Testers kneel for whole trials on a rigid nylon tray, and need a cushion in it.

- Tray: 285 mm long, 124 mm wide and 8 mm deep, with corner radii of 19 mm at the rear and 4 mm at the front.
- The knee and shin press with up to 800 N, and must not rest on the tray's rim.
- The cushion must go in without being squeezed at its edges, stay put, and be cheap to replace when worn.
- Skin contact through clothing, some sweat, indoors.
- 5 a year, plus spares.

A flat sheet of foam is enough, because the tray already gives support and side walls. I cut it by laser, so a new outline needs no knife or mould, and glue it down.

It is 10 mm thick and stands 2 mm above the 8 mm rim when unloaded, so the leg meets foam first. At 280 × 120 mm it leaves 2 mm at the sides and front and 3 mm at the rear, and doesn't buckle as it goes in. The corners are 18 mm at the rear and 6 mm at the front, to follow the tray.

Spread over the whole pad, 800 N is only 24 kPa, but a knee concentrates it. The foam's grade, and whether 2 mm above the rim is enough for comfort, need a wearing trial.

The part in FreeCAD (millimetres):

```python
"""Knee pad."""

import math

import FreeCAD as App
import Part
from FreeCAD import Vector

PAD_X, PAD_W, PAD_T, PAD_R = (-206, 74), 120, 10, 18


def outline(points):
    """A face from the corners (x, y, radius) of a rectangle."""
    cx = sum(p[0] for p in points) / len(points)
    cy = sum(p[1] for p in points) / len(points)
    arcs = []
    for x, y, r in points:
        # directions from the corner into the rectangle
        sx = math.copysign(1, cx - x)
        sy = math.copysign(1, cy - y)
        on_x = Vector(x + sx * r, y, 0)
        on_y = Vector(x, y + sy * r, 0)
        k = r * (1 - math.sqrt(0.5))
        mid = Vector(x + sx * k, y + sy * k, 0)
        # counter-clockwise, the corner is entered along x where sx and sy differ
        start, end = (on_x, on_y) if sx * sy < 0 else (on_y, on_x)
        arcs.append((start, mid, end))

    edges = []
    for i, (start, mid, end) in enumerate(arcs):
        edges.append(Part.Arc(start, mid, end).toShape())
        edges.append(Part.makeLine(end, arcs[(i + 1) % len(arcs)][0]))
    return Part.Face(Part.Wire(edges))


def pad_outline():
    (x0, x1), w = PAD_X, PAD_W / 2
    return [(x1, -w, 6), (x1, w, 6), (x0, w, PAD_R), (x0, -w, PAD_R)]


pad = outline(pad_outline()).extrude(Vector(0, 0, PAD_T))

result = pad
Part.show(result)
```
